The first axis of a robot ends its turn against a sliding stop. Between slider and housing sits a sacrificial element, one at each end, which saves the castings in a crash.

- It is fixed to the slider's end face, which has one central M8 thread.
- Length 80 mm. A rubber pad, made to suit, adds 5 mm at the free end.
- It lies in a pocket 50 wide and 48 high, and may shorten by up to 55 mm.
- In normal use the drive can press on it with 44 kN; it must not yield.
- In a crash it has to absorb 5.3 kJ, then be replaced.
- Indoors, dry.
- 80 a year, plus spares.

Rubber of this size can't take 5.3 kJ, and a spring would throw the arm back. A steel tube that folds like a concertina absorbs it and stays down.

The size is 30 mm outside with a 3.5 mm wall. It first yields at π × 26.5 × 3.5 × 225 = 66 kN, well over the drive's 44. The usual formula for ring folding, at a flow stress of 300 MPa, gives a mean of about 119 kN. Over 49 mm that is 5.8 kJ.

It is turned from normalised S235 bar, so that it folds without cracking. One end keeps a 4 mm floor with a 9 mm hole, and an M8 screw goes in through the 23 mm bore. After folding, 31 mm is left, so the screw's head is never hit.

The folds swell to an estimated 48 mm, which the pocket only just takes. One tube of each batch is to be folded as a test.

The part in CadQuery (millimetres):

```python
"""Crush tube."""

import cadquery as cq

CLEAR = {3: 3.4, 4: 4.5, 5: 5.5, 6: 6.6, 8: 9, 10: 11, 12: 13.5, 16: 17.5, 20: 22, 24: 25}
EDGE = 0.5

CRUSH_D = 30
CRUSH_WALL = 3.5
CRUSH_LENGTH = 80
CRUSH_FLOOR = 4

result = (
    cq.Workplane("XY")
    .circle(CRUSH_D / 2)
    .extrude(CRUSH_LENGTH)
    .faces(">Z")
    .workplane()
    .hole(CRUSH_D - 2 * CRUSH_WALL, CRUSH_LENGTH - CRUSH_FLOOR)
    .faces("<Z or >Z")
    .edges()
    .chamfer(EDGE)
    .faces("<Z")
    .workplane()
    .hole(CLEAR[8])
)
```
